Please design the piece that ties a wire pusher to a servo horn. The datum is the servo's axis, at the horn's flat top.

The horn is a cross of four arms, 19.5 mm long, 2.5 mm thick and up to 7 mm wide at the root. Each arm has 1.6 mm holes at radii of 11, 14 and 17 mm. An M3 screw with a 5.6 mm head holds the horn to the servo; it is driven from above after the pusher is on.

The wire is 1.6 mm bare copper, bent no tighter than 1.6 mm on its centre line. It must hold without glue and be replaceable by hand. It brings 0.15 N from a can, 90 mm out. If a hand grips the part itself, the servo stalls at 1.1 N m. Sensor leads pass about 19 mm from the axis. Indoor use, 300 a year.

With no glue allowed, the wire has to be held by its own shape, so I lace it through holes. Laser-cut 3 mm plywood makes a light disc and needs no tooling for odd hole positions.

The disc is 28 mm across, 5 mm inside the nearest leads. Five closed holes take the wire. They are 2.8 mm, so that its tight bends can be worked through. All let the wire pass between the horn's arms, where the turns underneath have 2.5 mm of depth for a 1.6 mm wire. At least 1.4 mm of wood remains between each hole and the rim.

Two 2.4 mm holes at 11 mm radius, on one diagonal, let tapping screws bite into the horn. The 6 mm bore passes the 5.6 mm head of the servo's screw. A stalled servo puts 1,100 / 22 = 50 N on each screw, or about 8 MPa on the wood, which it bears.

The part in FreeCAD (millimetres):

```python
"""Arm disc."""

import FreeCAD as App
import Part
from FreeCAD import Vector
from math import cos, radians, sin

PLY = 3
HORN_ANGLE = -28
HORN_SCREW_R = 11
DISC_D, DISC_BORE, ARM_ANGLE = 28, 6, HORN_ANGLE + 45  # the disc's axes lie between the horn's arms
LACE_HOLE_D, LACE_HOLES = 2.8, [(0, 6.6), (6.2, -0.5), (10.7, -3), (10.7, 1.5), (-1, 11)]
DISC_SCREWS = [(way * HORN_SCREW_R * cos(radians(HORN_ANGLE + 90 - ARM_ANGLE)), way * HORN_SCREW_R * sin(radians(HORN_ANGLE + 90 - ARM_ANGLE))) for way in (-1, 1)]

disc = Part.makeCylinder(DISC_D / 2, PLY)
holes = [Part.makeCylinder(DISC_BORE / 2, PLY + 2, Vector(0, 0, -1))]
holes += [Part.makeCylinder(LACE_HOLE_D / 2, PLY + 2, Vector(x, y, -1)) for x, y in LACE_HOLES]
holes += [Part.makeCylinder(1.2, PLY + 2, Vector(x, y, -1)) for x, y in DISC_SCREWS]
disc = disc.cut(holes)

result = disc
Part.show(result)
```
